The chassis of a ridden field machine comes in two halves. A cross member of the rear half is joined at each end to a side frame of the front half, and this part ends the cross member.

- The cross member is a steel box section 100 wide, 160 high and 8 thick. Its axis is the datum.
- The side frame offers six M16 threads, 74 mm to either side of the axis, at heights of -60, 0 and +60 mm. They are 20 mm deep and open at the far end.
- A shim pack of 0 to 8 mm lies in the joint.
- M16 x 40 cap screws go in from the cross member's side. Their heads are 24 mm across.
- With the machine on two diagonal wheels, each joint carries about 12 kN upright and 4 kN·m of twist in its own plane.
- The side frame is 200 mm high at the joint; stay within that.
- Outdoor use. Eight a year.

The joint has to hold by friction, since shims lie in it. The outermost screws stand 95 mm from the axis, so 4 kN·m loads each with about 8 kN, and the shear adds 2 kN. A preload of 70 kN at friction 0.2 holds 14 kN. That counts on a joint without paint, which creeps and lets the preload go. So mask the flange's joint face, the side frame's face that meets it and the seats of the screw heads before painting, and paint over the heads and the joint's edges once the screws are tight.

I cut the flange from 12 mm S355 plate by laser and weld it to the box. The thickness follows from the screw: 40 less 12 less the full 8 mm of shims leaves 20 mm, which fills the thread.

The outline is 196 × 176 mm. It leaves 8 mm above and below the box for the weld, and 24 mm from the screws to the side edges. Screw heads clear the box's sides by 12 mm, so weld and key both have room. The holes are 17.5 mm. A window of 60 × 110 mm inside the box's bore takes out 0.6 kg.

The model, in CadQuery:

```python
"""Middle flange."""

import cadquery as cq


def grid(xs, ys):
    return [(x, y) for x in xs for y in ys]


CLEAR = {3: 3.4, 4: 4.5, 5: 5.5, 6: 6.6, 8: 9, 10: 11, 12: 13.5, 14: 15.5, 16: 17.5}
MID_FLANGE = (196, 176)
MID_FLANGE_T = 12
MID_SCREWS = grid((-74, 74), (-60, 0, 60))

t = MID_FLANGE_T
hole = CLEAR[16]

window = cq.Workplane("XY").box(60, 110, t).edges("|Z").fillet(15)

result = (
    cq.Workplane("XY")
    .box(*MID_FLANGE, t)
    .edges("|Z")
    .fillet(10)
    .cut(window)
    .faces(">Z")
    .workplane(origin=(0, 0, 0))
    .pushPoints(MID_SCREWS)
    .hole(hole)
)
```
